Please design the part that closes the back of our mower dock's electronics box. It stands outdoors all season, IP44; 20,000 a year.

Datum: the box's underside at the opening, on its middle. x is up, y sideways, z into the box from its rim. The rim is 131 high and 124 wide outside, with 10 mm corners and a 3 mm wall. A foam seal on the rim, 3 mm thick when free, works at 2 mm. Under the rim, at y 25, is a gate mark up to 10 mm wide and 0.6 proud.

Inside, four 7.4 mm bosses end at z 54.8, at x 40 and 112, y ±46, cored for 3.5 mm screws. A circuit board fills x 54 to 114, y ±36.

Your part carries an M12 socket (hole 16.2) at x 24, y -30, and two binding posts at x 24, y -3 and 16, with 7.85 mm necks flattened to 6.35. Bare wire enters the posts 4 to 6 mm outside the panel. Keep rain off it.

The seal has to be squeezed by exactly 1 mm, and the only bosses lie deep in the box. So four tubes run 56.8 mm inward from the panel and stop on those bosses. They set the seal's gap however hard the screws are driven. Each tube is 11.4 mm across at its end, and its bore takes the screw's head down to a 3 mm floor. At y ±46 the tubes pass beside the board.

A skirt laps 5.5 mm over the rim with little play, which keeps most running water off the foam. A shallow relief in the skirt, 0.7 mm deep and 12 wide, clears the gate mark.

The panel is 3 mm thick. The posts' holes have two flats, which stop the posts turning when a wire is clamped. Above posts and socket an eave reaches out 14 mm, well past the bare wire.

Injection-moulded ASA stands sunlight unpainted. Tubes, skirt and eave all draw along z, so the mould needs no slides.

The model, in build123d:

```python
"""Dock lid. The head is the electronics box; z = 0 lies 3 mm inside its rim, so the rim is at z = -3."""

import math
from build123d import *

DRAFT = math.tan(math.radians(1))  # walls
RIB_DRAFT = math.tan(math.radians(0.6))  # ribs, bosses and bores
WALL = 3
SIDES = (-1, 1)  # left, right
HEAD_DEPTH = 68
HEAD_FRONT = [(0, 62, 10), (131, 62, 10)]  # sections (height, y, radius)
LID_LIP, LID_FLOOR = 2.5, -5  # the lid laps over the head; the gasket lies on its floor
HEAD_GATE_Y, GATE_RELIEF = 25, (12, 0.7)  # the head's gate, underneath; width and depth of the room for its vestige in the lid's lip
HEAD_SCREWS = [(h, s * 46) for h in (40, 112) for s in SIDES]
INLET_AT, LOOP_POSTS = (24, -30), [(24, -3), (24, 16)]  # on the lid: a sealed socket M12, and two binding posts 19 apart
POST_HOLE, EAVE = (8, 6.5), (38, -40, 26, 14)  # the posts' hole and its flats; height, ends and reach of the eave over them


def both(half):
    """The whole outline of a symmetric half."""
    return [*half, *[(x, -y, r) for x, y, r in reversed(half) if y]]


def rectangle(x0, y0, x1, y1, r=0.0):
    return [(x0, y0, r), (x1, y0, r), (x1, y1, r), (x0, y1, r)]


def oblong(wide, high, r):
    return rectangle(-wide / 2, -high / 2, wide / 2, high / 2, r)


def outline(corners, z=0.0, grow=0.0):
    """A closed line through rounded corners, moved outward by grow."""
    points = [Vector(x, y, z) for x, y, _ in corners]
    hand = math.copysign(1, sum(p.cross(q).Z for p, q in zip(points, points[1:] + points[:1])))
    turns, edges = [], []
    for k, (point, (_, _, r)) in enumerate(zip(points, corners)):
        a, b = (point - points[k - 1]).normalized(), (points[(k + 1) % len(points)] - point).normalized()
        angle = math.atan2(a.cross(b).Z, a.dot(b))
        point = point + Vector(a.Y + b.Y, -a.X - b.X, 0) * (hand * grow / (1 + a.dot(b)))
        reach = max(r + grow * math.copysign(1, angle * hand), 0.3) * math.tan(abs(angle) / 2) if r else 0
        turns.append((point - a * reach, a, point + b * reach, reach))
    for (start, way, end, reach), following in zip(turns, turns[1:] + turns[:1]):
        edges += [Edge.make_tangent_arc(start, way, end)] if reach else []
        edges.append(Edge.make_line(end, following[0]))
    return Wire(edges)


def ruled(*rings):
    """A solid through like outlines, with true planes and cones between them where they allow it."""
    faces = [Face(rings[0]), Face(rings[-1])]
    for low, high in zip(rings, rings[1:]):
        for a, b in zip(low.edges(), high.edges()):
            p, q, r, s = a @ 0, a @ 1, b @ 1, b @ 0
            flat = a.geom_type == GeomType.LINE and abs((q - p).cross(s - p).normalized().dot(r - p)) < 1e-7
            faces.append(Face(Wire.make_polygon([p, q, r, s])) if flat else Face.make_surface_from_curves(a, b))
    return Solid(Shell(faces))


def block(corners, z0, z1, grow=0.0, lean=0.0, at=None):
    """A drafted prism. Its outline holds at height `at` (z0 if left out), and widens by lean for each mm upward."""
    at = z0 if at is None else at
    if not lean:
        return Solid.extrude(Face(outline(corners, z0, grow)), (0, 0, z1 - z0))
    return ruled(*[outline(corners, z, grow + lean * (z - at)) for z in (z0, z1)])


def peg(d, z0, z1, lean=0.0):
    """A round boss or core pin on the z axis: d across at z0, each side leaning out by lean toward z1."""
    length = abs(z1 - z0)
    base = Plane((0, 0, z0), x_dir=(1, 0, 0), z_dir=(0, 0, z1 - z0))
    return Solid.make_cone(d / 2, d / 2 + lean * length, length, base) if lean else Solid.make_cylinder(d / 2, length, base)


def post_neck(z0, z1, play=0.0):
    """Round, with two flats that keep a binding post from turning"""
    d, flats = POST_HOLE
    return peg(d - play, z0, z1) & block(oblong(flats - play, 2 * d, 0), z0, z1)


tube_end, face = HEAD_DEPTH - WALL - 1.2 - 12, LID_FLOOR - WALL
height, left, right, reach = EAVE
with BuildPart() as lid:
    add(block(both(HEAD_FRONT), face, LID_LIP, 2.4, DRAFT, LID_LIP))
    fillet(lid.edges().group_by(Axis.Z)[0], 3)
    add(block(both(HEAD_FRONT), LID_FLOOR, LID_LIP + 1, 0.15, RIB_DRAFT), mode=Mode.SUBTRACT)
    with Locations((0, HEAD_GATE_Y)):  # room for the vestige of the head's gate
        add(block(oblong(2 * GATE_RELIEF[1], GATE_RELIEF[0], 0.5), LID_FLOOR + 1, LID_LIP + 1, 0.15, RIB_DRAFT), mode=Mode.SUBTRACT)
    with Locations(*HEAD_SCREWS):
        add(peg(11.4, tube_end, LID_FLOOR - 1, RIB_DRAFT))
        add([peg(7.2, tube_end - WALL, face - 1, RIB_DRAFT), peg(4, tube_end - WALL, tube_end)], mode=Mode.SUBTRACT)
    add(block(rectangle(height, left, height + 1.8, right, 0.5), face - reach, face + 1, lean=DRAFT))
    add(Pos(*INLET_AT) * peg(16.2, face, LID_FLOOR), mode=Mode.SUBTRACT)
    with Locations(*LOOP_POSTS):
        add(post_neck(face, LID_FLOOR), mode=Mode.SUBTRACT)

result = lid.part
```
